On a vibrating bowl, a curved outlet rail leaves through a cut-away in the wall. The end of its flange overhangs outside the wall and needs tying back to it.

Radii count from the bowl's axis, heights from its underside. The flange ends square on a vertical plane through the axis.
- Flange: 4 mm thick, from 91 to 95 mm high, reaching out to radius 134 mm.
- Wall: 1.5 mm thick, outside radius 114 mm. Beyond the plane it stands 111 mm high; on the outlet's side it is cut down to 83 mm.
- Both neighbours are stainless 304. The space beyond the plane, outside the wall, is free.
- Load: the outlet weighs about 0.43 kg and shakes at 170 m/s², 100 Hz. Allow half of its 73 N here, reversing, square to the plane.
- The nuts' path inside the wall must stay clear.
- 120 needed yearly.

The wall is still full height just beyond the flange's end, so a small upright plate there can join the two. It stands on the end plane, clear of the nuts.

It is 3 mm stainless 304, the same steel as its neighbours, so it welds to both. Laser cutting gives the outline with no tool; the corners are rounded to 2 mm.

The plate runs from 0.1 mm off the wall out to the flange's edge at radius 134 mm, 19.9 mm in all. Its foot is level with the flange's underside, so it covers the 4 mm edge but for the rounded corners. Its top is at 108 mm, just under the wall's rim. Between the rounded corners that leaves a 13 mm seam on the wall.

With 37 N acting 10 mm from the wall, the plate bends at 37 × 10 / (13 × 3² / 6) = 19 MPa. At 2 mm thick it would see 43 MPa, too much for a weld that reverses a hundred times a second.

CAD program (FreeCAD, mm):

```python
"""Outlet gusset. Ties the flange of the nut outlet to the bowl's wall."""

import FreeCAD as App
import Part
from FreeCAD import Vector

SUB_AT = {"left": (-574, 100, 107), "right": (579, 121, 137)}
TOP_FRAME_Z = (167, 175)
SEAM = 0.1
BOWL_R = {"left": 114, "right": 106}
NUT_RIM_Z = (93, 111)
NUT_OUTLET_R = (101.6, 134)
OUTLET_FLANGE = 4
GUSSET_T = 3
TRACK_Z = (365, 377)
BOWL_Z = SUB_AT["left"][2] + TOP_FRAME_Z[1]
OUTLET_Z = (TRACK_Z[0] - BOWL_Z, TRACK_Z[1] - BOWL_Z)

x0, x1 = -NUT_OUTLET_R[1], -BOWL_R["left"] - SEAM
z0, z1 = OUTLET_Z[1] - OUTLET_FLANGE, NUT_RIM_Z[1] - 3

part = Part.makeBox(x1 - x0, GUSSET_T, z1 - z0, Vector(x0, 0, z0))
corners = [e for e in part.Edges if abs(e.tangentAt(e.FirstParameter).y) > 0.99]
part = part.makeFillet(2, corners)

result = part
Part.show(result)
```
